Design the body of an M20 armoured cable gland for flameproof enclosures. Measure z from its tip inside the enclosure.
- Wall: M20 × 1.5-6g to z 15, then a flat shoulder. Spanner 32 mm.
- Cable: 14 mm sheath passes.
- Rubber seal: 20 mm outside, hollow end bearing at 19 mm diameter, z 25.5. It must fold inward.
- Cone: 23.8 mm, edge chamfered 0.5 × 45°, slides from z 39 and must stop at z 30.
- Nut: M28 × 1.5, rim at z 20.5 when home, up to 5.2 mm further out on thick cable. Its smooth 28.5 mm bore, 1.2 to 8.7 mm behind the rim, seals on a 25 × 2 O-ring.
- Ring flange, 26 mm: comes in to z 43.5.

Loads: 35 N m, 4.1 kN on the stop, 15 bar, 3 kA earth fault for 1 s. Outdoors. 10,000 a year.

The nut's smooth bore covers only z 26.9 to 29.2 in both end positions, so the O-ring groove goes at z 26.5 to 29.2. At 25.3 mm diameter it squeezes the cord 20%.

Inside, a seat sloped 15° meets the seal at its outer edge, which helps it fold inward. A 20.3 mm pocket holds that end. A 45° stop matches the cone's chamfer and keeps about 1.45 mm of metal from the groove's corner. The 24 mm bore beyond guides the cone with 0.1 mm a side.

Leaded brass C360 turns cleanly and conducts the fault; nickel protects it outdoors. Hexagon bar gives the spanner flats, and the rest is turned from both ends. The weakest section in torsion, 18 mm over a 15.5 mm passage at the thread relief, sees 35,000 × 9 / 4,639 = 68 MPa in shear at full torque. The body ends at z 43, 0.5 mm short of the ring's flange.

The model, in CadQuery:

```python
"""Body."""

import cadquery as cq
from math import cos, radians, tan

JOIN_D = 28  # joining thread, ISO 965 M28 x 1.5, 6H/6g
HEX_AF = 32  # DIN 475 spanner
HEX_D = 35.5  # over the turned corners
BEVEL = tan(radians(30))  # flanks of the hexagons
LEAD_IN, LEAD_OUT = 1, 0.5  # chamfers at the start and the end of a thread
CHAMFER = 0.5
ENTRY_D, ENTRY_L = 20, 15  # gland thread, IEC 60423 M20 x 1.5-6g
RELIEF_W = 1.5
BODY_L = 43
SHOULDER_D = 30  # face that seats on the enclosure
BARREL_D = 28.3  # backs the O-ring, 0.2 under the nut's land
BARREL_Z, BARREL_R = 20, 0.5  # back of the hexagon, and the radius there
GROOVE_Z, GROOVE_W, GROOVE_D = 26.5, 2.7, 25.3
PASSAGE_D, PASSAGE_L = 15.5, 23
DRILL_POINT = 140
THROAT_D = 14.5  # passes an inner sheath of 14
SEAT_Z, SEAT_SLOPE = 25.5, tan(radians(15))  # where the seal's crest bears on the conical seat
POCKET_D = 20.3  # holds each end of the seal, in body and cone
RUBBER_R = 0.5  # edges round which the seal flows
GUIDE_D, GUIDE_Z = 24, 30.6  # ends in the cone's 45 degree stop, set well clear of the groove
CORD = 2  # O-ring 25 x 2
SEAL_D = 20
RIM = 0.1  # edge break on thin rims
RELIEF_D = ENTRY_D - 2 * LEAD_IN
BODY_CORNER_Z = (ENTRY_L + (HEX_D - SHOULDER_D) / 2 * BEVEL, BARREL_Z - (HEX_D - SHOULDER_D) / 2 * BEVEL)
THROAT_Z = PASSAGE_L + (PASSAGE_D - THROAT_D) / 2 / tan(radians(DRILL_POINT / 2))
CREST_D = SEAL_D - 2 * CHAMFER
SEAT_IN_Z, SEAT_OUT_Z = (SEAT_Z + (d - CREST_D) / 2 * SEAT_SLOPE for d in (THROAT_D, POCKET_D))
POCKET_Z = GUIDE_Z - (GUIDE_D - POCKET_D) / 2


def half(*corners):
    """Corners (diameter, z) as points of a half section."""
    return [(d / 2, z) for d, z in corners]


def circles(part, *corners):
    """The round edges of a turned part at these corners (diameter, z)."""
    return part.edges("%CIRCLE").filter(
        lambda edge: any(abs(edge.radius() - d / 2) + abs(edge.Center().z - z) < 0.001 for d, z in corners))


relief_z, thread_z = ENTRY_L - RELIEF_W, GROOVE_Z + GROOVE_W

# entry thread, collar, barrel and joining thread
body = (
    cq.Workplane("XZ")
    .polyline(half((0, 0), (ENTRY_D, 0), (ENTRY_D, ENTRY_L), (SHOULDER_D, ENTRY_L),
                   (HEX_D, BODY_CORNER_Z[0]), (HEX_D, BODY_CORNER_Z[1]), (SHOULDER_D, BARREL_Z),
                   (BARREL_D, BARREL_Z), (BARREL_D, GROOVE_Z), (JOIN_D, GROOVE_Z), (JOIN_D, BODY_L),
                   (0, BODY_L)))
    .close()
    .revolve(360, (0, 0, 0), (0, 1, 0))
)

# spanner flats
body = body.intersect(cq.Workplane("XY").polygon(6, HEX_AF / cos(radians(30))).extrude(BODY_L))

# thread relief and O-ring groove
relief = (
    cq.Workplane("XZ")
    .moveTo(RELIEF_D / 2, relief_z)
    .rect(LEAD_IN, RELIEF_W, centered=False)
    .revolve(360, (0, 0, 0), (0, 1, 0))
)
groove = (
    cq.Workplane("XZ")
    .moveTo(GROOVE_D / 2, GROOVE_Z)
    .rect(CORD, GROOVE_W, centered=False)
    .revolve(360, (0, 0, 0), (0, 1, 0))
)
body = body.cut(relief).cut(groove)

# passage, throat, seat, pocket, stop and guide bore
bore = (
    cq.Workplane("XZ")
    .polyline(half((0, 0), (PASSAGE_D, 0), (PASSAGE_D, PASSAGE_L), (THROAT_D, THROAT_Z),
                   (THROAT_D, SEAT_IN_Z), (POCKET_D, SEAT_OUT_Z), (POCKET_D, POCKET_Z), (GUIDE_D, GUIDE_Z),
                   (GUIDE_D, BODY_L), (0, BODY_L)))
    .close()
    .revolve(360, (0, 0, 0), (0, 1, 0))
)
body = body.cut(bore)

body = circles(body, (ENTRY_D, 0), (JOIN_D, BODY_L)).chamfer(LEAD_IN)
body = circles(body, (ENTRY_D, relief_z), (JOIN_D, thread_z)).chamfer(LEAD_OUT)
body = circles(body, (PASSAGE_D, 0), (GUIDE_D, BODY_L)).chamfer(CHAMFER)
body = circles(body, (BARREL_D, GROOVE_Z)).chamfer(RIM)
body = circles(body, (BARREL_D, BARREL_Z)).fillet(BARREL_R)
body = circles(body, (THROAT_D, SEAT_IN_Z), (POCKET_D, POCKET_Z)).fillet(RUBBER_R)

result = body
```
